Standing on the floor inside a compass case, this part holds upright a pivot 1.2 mm in diameter and 8 mm long, whose lower end rests on that floor and whose point carries the dial. A thin cup is cemented over the floor; its raised centre has a flat underside 6 mm across, 1 mm above the floor, and a 4.6 mm hole through 0.6 mm of metal, and should trap this part. If the compass is dropped, the 4 g rotor sinks, and its rubber cushion, 5 mm outside and 2.8 mm inside, normally 3.5 mm above the floor, must land here after about 0.5 mm; nothing magnetic may be added, and 50,000 a year are wanted.

The pivot must stand square to the floor, so foot and bore are cut in one chucking on an automatic lathe. Brass C360 cuts freely and is non-magnetic.

The foot is 5.5 mm across and 1 mm thick, which fills the space under the cup's raised centre and can't pass its 4.6 mm hole. The 4.5 mm neck goes through with 0.05 mm a side and rises to 3 mm above the floor. That leaves the 0.5 mm that the cushion may sink. The cushion lands on a ring 0.85 mm wide, between its own 2.8 mm bore and the neck's edge.

The 1.25 mm bore runs right through, so that the pivot reaches the floor, with 0.025 mm a side for cement. It grips 3 mm of the pivot and leaves 5 mm standing free.

The part in OpenSCAD (millimetres):

```openscad
// Pivot post. Its foot is caught between the cup's boss and the case's floor. In a fall the hub's cushion lands on its top.

$fn = 96;

boss_h = 1;
post_foot = [5.5, boss_h];
post_neck = [4.5, 2];
post_bore = 1.25;
eps = 0.01;

module post() {
    difference() {
        union() {
            cylinder(d = post_foot[0], h = post_foot[1]);
            cylinder(d = post_neck[0], h = post_foot[1] + post_neck[1]);
        }
        translate([0, 0, -eps])
            cylinder(d = post_bore, h = post_foot[1] + post_neck[1] + 2 * eps);
    }
}

post();
```
